A drone's tail plugs onto its fuselage, and a nine-pin connector mates inside the joint. This part keeps rain out of that connector. It lies in two facing recesses, one in each half of the joint, each 36.4 x 18.4 mm and 0.9 mm deep with 4.2 mm corner radii. The connector's shell, 17.6 x 9.1 mm, passes through the middle. The two faces touch when the joint is shut, but the latches may let them part by 0.5 mm. The joint is opened by hand several times a day, between -20 and 55 °C. One per aircraft, 1,000 a year.

Soft closed-cell foam sheet, die-cut: the joint is shut by hand, so the seal must yield easily, and a flat ring needs only a simple cutter.

The thickness decides whether it seals. Shut, the two recesses leave 1.8 mm. A 3 mm sheet is then squeezed by (3 - 1.8) / 3 = 40%. With the joint parted by 0.5 mm it still keeps 23%. A 2 mm sheet would lose contact at that point.

The outline is 36 x 18 mm with 4 mm corners, which leaves 0.2 mm to the recess all round. The opening, 18.2 x 9.8 mm, clears the shell by about 0.3 mm, so the plug doesn't drag the foam along. The narrowest part of the ring is 4.1 mm wide. An adhesive back holds it in one of the recesses when the tail is off.

The model, in OpenSCAD:

```openscad
// Tail gasket.

$fn = 96;

TAIL_SUB = [25, 16.4];
GASKET_THICK = 3;
GASKET_RIM = 5.5;
GASKET_HIGH = 18;
GASKET_R = 4;

eps = 0.01;

module cornered(size, radius) {
    offset(r = radius)
        offset(delta = -radius)
            square(size, center = true);
}

module gasket_outline(sub) {
    cornered([sub[0] + 2 * GASKET_RIM, GASKET_HIGH], GASKET_R);
}

module gasket_opening(sub) {
    cornered([sub[1] + 2 * 0.9, 2 * 4.9], 2.5);
}

// A frame from its outline and its opening.
module flat_ring(sub, thick) {
    difference() {
        linear_extrude(height = thick)
            gasket_outline(sub);
        translate([0, 0, -eps])
            linear_extrude(height = thick + 2 * eps)
                gasket_opening(sub);
    }
}

flat_ring(TAIL_SUB, GASKET_THICK);
```
